Design the tension member that draws a hinged vacuum clamp shut and swings aside to open it. All distances are from the axis of its pivot, a 3 mm hardened pin. The pivot sits in a fork 5.9 mm wide at the pin and 5.5 mm at the outer face, whose floor lies 4.4 mm from the axis. The far end lies in a second fork, also 5.5 mm wide. Outside that fork sit a washer 1 mm thick with a 5.3 mm bore and a nut tapped M5 x 0.8 over 10 mm. The washer's seat is 17.6 mm away with the clamp empty and about 20 mm on flanges. While closing, the whole nut must already be on the thread with the seat 28 mm out and a 0.9 mm lip to pass. The pull is 2 kN, bakes reach 150 °C, and rust is not allowed. We need 50,000 a year.

The reach sets the length: 28 + 0.9 + 1 + 10 mm comes to 40 mm from pivot to tip. The thread covers the last 25 mm, so it starts 15 mm out, short of the nearest seat.

At 50,000 a year the bolt is cold headed from 23MnB4 wire, which wastes little metal, and the thread is rolled. The eye starts as an 8 mm ball, because a ball upsets evenly, and is trimmed to flats 5.2 mm apart. It turns inside the fork without touching the floor. A drilled 3.2 mm hole runs loose on the pin.

Hardened to class 8.8, the thread carries 2000/14.2 = 141 MPa and the eye about 90 MPa, both far below the 640 MPa yield. A 1 mm radius joins eye and shank, and a 0.6 mm chamfer at the tip starts the nut. The thread is rolled 0.07 mm under basic pitch diameter to leave room for nickel plating.

CAD program (build123d, mm):

```python
"""Swing bolt. Eye at the origin, its hole along y; the shank points to +z."""

from build123d import *

THREAD_D = 5
BOLT_L = 40  # centre of the eye to the tip
TIP_CHAMFER = 0.6
EYE_D = 8
EYE_T = 5.2
EYE_HOLE = 3.2
NECK_R = 1


def corners(sketch, *points):
    """The sketch's corner nearest to each point."""
    return [sketch.vertices().sort_by_distance(point)[0] for point in points]


with BuildPart() as bolt:
    with BuildSketch(Plane.XZ) as profile:
        Circle(EYE_D / 2)
        split(bisect_by=Plane.YZ)
        Rectangle(THREAD_D / 2, BOLT_L, align=Align.MIN)
        fillet(corners(profile, (THREAD_D / 2, EYE_D / 2)), NECK_R)
        chamfer(corners(profile, (THREAD_D / 2, BOLT_L)), TIP_CHAMFER)
    revolve(axis=Axis.Z)
    Box(2 * EYE_D, EYE_T, 3 * BOLT_L, mode=Mode.INTERSECT)  # flats of the eye
    with Locations(Plane.XZ):
        Hole(EYE_HOLE / 2)

result = bolt.part
```
